The carrier holds a sewer crawler's 3 kg camera head at the end of its lift and houses, in dry gas at 0.3 bar, a 36 x 54 mm board and the roll drive; 150 a year. From the roll axis on its front face, a 52 mm neck is held by four M3 screws and two 3 mm dowels on a 40 mm circle, a 16 mm motor, 39 mm long, lies 17 mm below, a 12.4 mm slip ring on the axis and an M5 probe 16.5 mm above, while a light pod sits on top at 47 mm and takes gas from inside, and a lamp sits below at 57.5 mm and takes gas and wires. Each side takes two M8 pivots with O-rings under their collars, 28 mm from the middle, one 7 mm behind the face at axis height and one 39 mm behind and 9 mm above, each loaded with up to 300 N in normal use, in sewage. Each side also offers three M3 threads for accessories, 29 mm above the axis and 18, 28.5 and 39 mm behind the face.

A pressure-tight box with threads on all six sides is best made from one piece, so I mill it from 6061-T6 and anodise it. All the hollowing is done from the back. That leaves one large opening, with a 1 mm cord seal round it and six M3 screws.

The side walls are 9 mm thick for the pivots. The O-ring's port takes 2.5 mm, and 6.5 mm of M8 thread remains. These threads run through into the room, and the O-rings seal them.

Above the room there are 10 mm of metal and below it 11.5 mm, so the M3 threads for pod and lamp end blind and can't leak. A 3 mm hole passes gas up to the pod, and a 7 mm hole takes the lamp's wires.

The front wall is only 5 mm thick, since motor, slip ring and probe all reach through it. The room behind it is 43 mm deep and takes the 39 mm motor.

The model, in build123d:

```python
"""Carrier."""

import math
from build123d import *

X, Y, Z = Vector(1, 0, 0), Vector(0, 1, 0), Vector(0, 0, 1)
SIDES = (1, -1)
PITCH = {2: 0.4, 2.5: 0.45, 3: 0.5, 4: 0.7, 5: 0.8, 6: 1, 8: 1.25, 10: 1, 12: 1}  # fine from M10
CLEARANCE = {2: 2.4, 2.5: 2.9, 3: 3.4, 4: 4.5, 5: 5.5, 6: 6.6}
SUNK_HEAD = 2.24  # ISO 10642: head over thread
GROOVE = {1: (1.4, 0.75), 1.5: (2.1, 1.15)}  # cord: width and depth of its groove
LEAD_IN = 0.5
LINK_BACK, LINK_UP = 32, 9  # from the arm's pivots to the link's
CARRIER_X = 28
CARRIER_L = 48
CARRIER_Z = (-57.5, 47)
CARRIER_ROOM_X, CARRIER_ROOM_Z, CARRIER_WALL = 19, (-46, 37), 5
ARM_PIN_Y = 7
PIN_RELIEF = 2.5
PIN_PORT = 8.6
PIVOTS = [(ARM_PIN_Y, 0), (ARM_PIN_Y + LINK_BACK, LINK_UP)]
CARRIER_SCREWS = [(s * 24.5, z) for s in SIDES for z in (-50, -10, 40)]
ACCESSORY_HOLES = [(18 + 10.5 * i, 29) for i in range(3)]
POD_SCREWS = [(-15, 6), (15, 6), (0, 35)]
LAMP_SCREWS = [(-13.5, 5), (13.5, 5), (0, 25.5)]
LAMP_SLOT_Y = 15.5
GAS_WAY, GAS_WAY_D = (6.5, 20), 3  # from the carrier up into the pod
NECK_SCREW_R = 20
NECK_DOWELS = (20, 200)
HEAD_MODULE = 0.5
PINION_TEETH = 17
ROLL_TEETH = 51
ROLL_MOTOR_Z = -HEAD_MODULE * (PINION_TEETH + ROLL_TEETH) / 2
HEAD_MOTOR_SCREW = 5.5
SLIP_RING_SCREW = 9.5
ROLL_PROBE_Z = 16.5


def polar(r, angle):
    return r * math.cos(math.radians(angle)), r * math.sin(math.radians(angle))


def ring_of(r, count=4, first=45):
    return [polar(r, first + 360 * i / count) for i in range(count)]


def middle(span):
    return (span[0] + span[1]) / 2


def length(span):
    return span[1] - span[0]


def across(x):
    """The plane at x, drawn in y and z."""
    return Plane.YZ.offset(x)


def facing(y):
    """The plane at y, drawn in x and z; it looks forward."""
    return Plane.XZ.offset(-y)


def level(z):
    return Plane.XY.offset(z)


def seat(point, way, spin=0):
    """A place whose z points along way; its x starts along X, or along Y if way lies along X."""
    start = Y if abs(way.X) > 0.5 else X
    return Plane(point, x_dir=start, z_dir=way).location * Rot(0, 0, spin)


def seats(plane, points, way):
    return [seat(plane.from_local_coords(p), way) for p in points]


def chamfered(points):
    """The corners of an outline; a third number in a point chamfers that corner."""
    corners = []
    for before, here, after in zip(points[-1:] + points[:-1], points, points[1:] + points[:1]):
        spot = Vector(*here[:2])
        corners += [spot + (Vector(*other[:2]) - spot).normalized() * here[2] for other in (before, after)] if len(here) > 2 else [spot]
    return corners


def outline(points):
    corners = chamfered(points)
    face = Face(Wire.make_polygon(corners))
    return face if face.normal_at().Z > 0 else Face(Wire.make_polygon(corners[::-1]))


def hole(places, steps, thread=None, fit=False):
    """Cuts a round hole at each place; steps are diameter and depth, from the mouth down. Its first diameter may be a thread, or a fit."""
    wall = [(d / 2, -depth) for d, depth in steps]
    shape = Solid.revolve(Plane.XZ * outline([(0, 0), *wall, *([(0, wall[-1][1])] if wall[-1][0] else [])]), 360, Axis.Z)
    with Locations(*places):
        add(shape, mode=Mode.SUBTRACT)


def drill(places, d, depth, point=False):
    hole(places, [(d, 0), (d, depth), *([(0, depth + 0.3 * d)] if point else [])])


def bore(places, d, depth, *further):
    """A seat with a lead-in, and further diameters and depths under it."""
    steps = [(d + 2 * LEAD_IN, 0), (d, LEAD_IN), (d, depth)]
    for d, depth in further:
        steps += [(d, steps[-1][1]), (d, depth)]
    hole(places, steps, fit=True)


def dowel_hole(places, d, depth):
    """Reamed and blind, with the drill's run-out under it."""
    core, drilled = round(d - 0.2, 1), depth + 0.6
    hole(places, [(d + 0.6, 0), (d, 0.3), (d, depth), (core, depth), (core, drilled), (0, drilled + 0.3 * core)], fit=True)


def tap_drill(m):
    return {8: 6.8}.get(m, m - PITCH[m])


def tap(places, m, depth):
    """A blind thread, with the tap drill's run-out under it."""
    core, drilled = tap_drill(m), depth + 1.6 * PITCH[m]
    hole(places, [(m, 0), (m, depth), (core, depth), (core, drilled), (0, drilled + 0.3 * core)], thread=m)


def tap_through(places, m, depth):
    hole(places, [(m, 0), (m, depth)], thread=m)


def countersink(places, m, depth):
    head = SUNK_HEAD * m
    hole(places, [(head, 0), (CLEARANCE[m], (head - CLEARANCE[m]) / 2), (CLEARANCE[m], depth)])


def rounded(width, height, radius, centre=(0, 0)):
    """A rounded rectangle that can be grown: the line of a pocket, and of the seal round it."""
    def line(grow=0):
        with BuildSketch(mode=Mode.PRIVATE) as sketch:
            with Locations(centre):
                if 2 * radius >= min(width, height):
                    SlotOverall(width + 2 * grow, height + 2 * grow) if width > height else Circle(radius + grow)
                else:
                    RectangleRounded(width + 2 * grow, height + 2 * grow, radius + grow)
        return sketch.face()
    return line


def circle(d, centre=(0, 0)):
    return rounded(d, d, d / 2, centre)


def pocket(plane, face, depth, way):
    extrude(plane * face, amount=depth, dir=way, mode=Mode.SUBTRACT)


def seal_offset(cord):
    """From a pocket's wall to the middle of its seal."""
    return {1: 1.5, 1.5: 2.2}[cord]


def seal_groove(plane, line, cord, way):
    width, depth = GROOVE[cord]
    outer, inner = (line(seal_offset(cord) + s * width / 2).outer_wire() for s in SIDES)
    pocket(plane, Face(outer, [inner]), depth, way)


CARRIER_LINE = rounded(2 * CARRIER_ROOM_X, length(CARRIER_ROOM_Z), 4.5, (0, middle(CARRIER_ROOM_Z)))
NECK_LINE = circle(44.8)


def carrier_section():
    with BuildSketch(mode=Mode.PRIVATE) as section:
        with Locations((0, middle(CARRIER_Z))):
            Rectangle(2 * CARRIER_X, length(CARRIER_Z))
    return section.face()


with BuildPart() as carrier:
    extrude(facing(0) * carrier_section(), amount=CARRIER_L, dir=Y)
    chamfer(carrier.edges().filter_by(Axis.Z).group_by(Axis.Y)[0], 1)
    front, back = facing(0), facing(CARRIER_L)
    pocket(back, CARRIER_LINE(), CARRIER_L - CARRIER_WALL, -Y)
    seal_groove(back, CARRIER_LINE, 1, -Y)
    tap(seats(back, CARRIER_SCREWS, Y), 3, 7)
    seal_groove(front, NECK_LINE, 1, Y)
    drill(seats(front, ring_of(NECK_SCREW_R), -Y), CLEARANCE[3], CARRIER_WALL)
    dowel_hole(seats(front, [polar(NECK_SCREW_R, a) for a in NECK_DOWELS], -Y), 3.02, 2.7)
    drill(seats(front, [(0, 0)], -Y), 13, CARRIER_WALL)  # slip ring and the roll shaft's end
    tap_through(seats(front, [(0, ROLL_PROBE_Z)], -Y), 5, CARRIER_WALL)
    tap_through(seats(front, [(s * SLIP_RING_SCREW, 0) for s in SIDES], -Y), 2, CARRIER_WALL)
    bore(seats(front, [(0, ROLL_MOTOR_Z)], -Y), 6, CARRIER_WALL)  # the motor's boss and a bush for its shaft
    countersink(seats(front, [(s * HEAD_MOTOR_SCREW, ROLL_MOTOR_Z) for s in SIDES], -Y), 2, CARRIER_WALL)
    for s in SIDES:
        side = across(s * CARRIER_X)
        bore(seats(side, PIVOTS, X * s), PIN_PORT, PIN_RELIEF)  # for the pivots' O-rings
        tap(seats(side, PIVOTS, X * s), 8, CARRIER_X - CARRIER_ROOM_X + 3)
        tap(seats(side, ACCESSORY_HOLES, X * s), 3, 5)
    tap(seats(level(CARRIER_Z[1]), POD_SCREWS, Z), 3, 7)
    drill(seats(level(CARRIER_Z[1]), [GAS_WAY], Z), GAS_WAY_D, CARRIER_Z[1] - CARRIER_ROOM_Z[1])
    tap(seats(level(CARRIER_Z[0]), LAMP_SCREWS, -Z), 3, 7.5)
    drill(seats(level(CARRIER_Z[0]), [(0, LAMP_SLOT_Y)], -Z), 7, CARRIER_ROOM_Z[0] - CARRIER_Z[0])

result = carrier.part
```
